- Function: rise out of a robot's deck into a cart's hitch hole and pull the cart.
- Datum: top face of the slider that carries the part, in its raised position. The slider offers a 16 mm bore, 11 mm deep, and an M8 screw from below.
- Two bronze bushes of 25 mm bore guide it, at 0 to 25 and 47 to 72 mm; a rubber wiper sits above them.
- The deck's top is at 104 mm, with a 36 mm hole. Lowered by 54 mm, the part must be below it.
- Hitch: a 40 mm hole in an 8 mm plate, whose top lies at up to 137 mm. The plate must not ride off while pulling, yet must let go when the part is lowered under a leaning cart.
- Load: 1,080 N sideways, counted at 139 mm to be on the safe side.
- Sixty robots a year, two in each.

The bushes fix the shank at 25 mm. The load acts 67 mm above the upper bush and bends it with 72 N m, which gives 48 MPa. Strength is ample; wear against plate, bushes and wiper is the real question. So I turn it from C45, induction harden it, grind the shank and hard chrome it.

The shank stays straight up to 137 mm, the highest position of the plate's top. Above it a cone, 15 mm long, widens to a head of 32 mm by 4 mm. While the cart is pulled, the hole's edge lies on the shank and the head overhangs it by 3.5 mm. On the way down, a plate edge slides off the cone, where a square shoulder would hang on it.

The head passes the deck hole with 2 mm all round. The head's top stands at 156 mm, so the lowered top lies 2 mm under the deck.

A 16 mm spigot, 10 mm long, centres the pin in its slider, and an M8 thread up its middle takes the screw.

The part in OpenSCAD (millimetres):

```openscad
// Tow pin.

$fn = 96;

DECK_TOP = 330;
LEAD_IN = 0.5;
SLIP = 0.03;
PIN_D = 25;
PIN_HEAD = 32;
PIN_HEAD_H = 4;
PIN_RISE = 52;
PIN_CONE = 15;  // under the head: it slips off the hitch, and pushes a finger aside
PIN_RUN = 0.06;
SLIDER_TOP = 226;
PIN_SPIGOT = 16;
PIN_SPIGOT_L = 10;

PIN_L = DECK_TOP + PIN_RISE - SLIDER_TOP;
PIN_TAP = 20;
PIN_TAP_D = 8;

d = PIN_D - PIN_RUN;
spigot = PIN_SPIGOT - SLIP;
eps = 0.01;

module half_section() {
    polygon([
        [0, -PIN_SPIGOT_L],
        [spigot / 2 - LEAD_IN, -PIN_SPIGOT_L],
        [spigot / 2, -PIN_SPIGOT_L + LEAD_IN],
        [spigot / 2, 0],
        [d / 2 - LEAD_IN, 0],
        [d / 2, LEAD_IN],
        [d / 2, PIN_L - PIN_HEAD_H - PIN_CONE],
        [PIN_HEAD / 2, PIN_L - PIN_HEAD_H],
        [PIN_HEAD / 2, PIN_L - LEAD_IN],
        [PIN_HEAD / 2 - LEAD_IN, PIN_L],
        [0, PIN_L]
    ]);
}

difference() {
    rotate_extrude() half_section();
    translate([0, 0, -PIN_SPIGOT_L - eps])
        cylinder(d = PIN_TAP_D, h = PIN_TAP + eps);
}
```
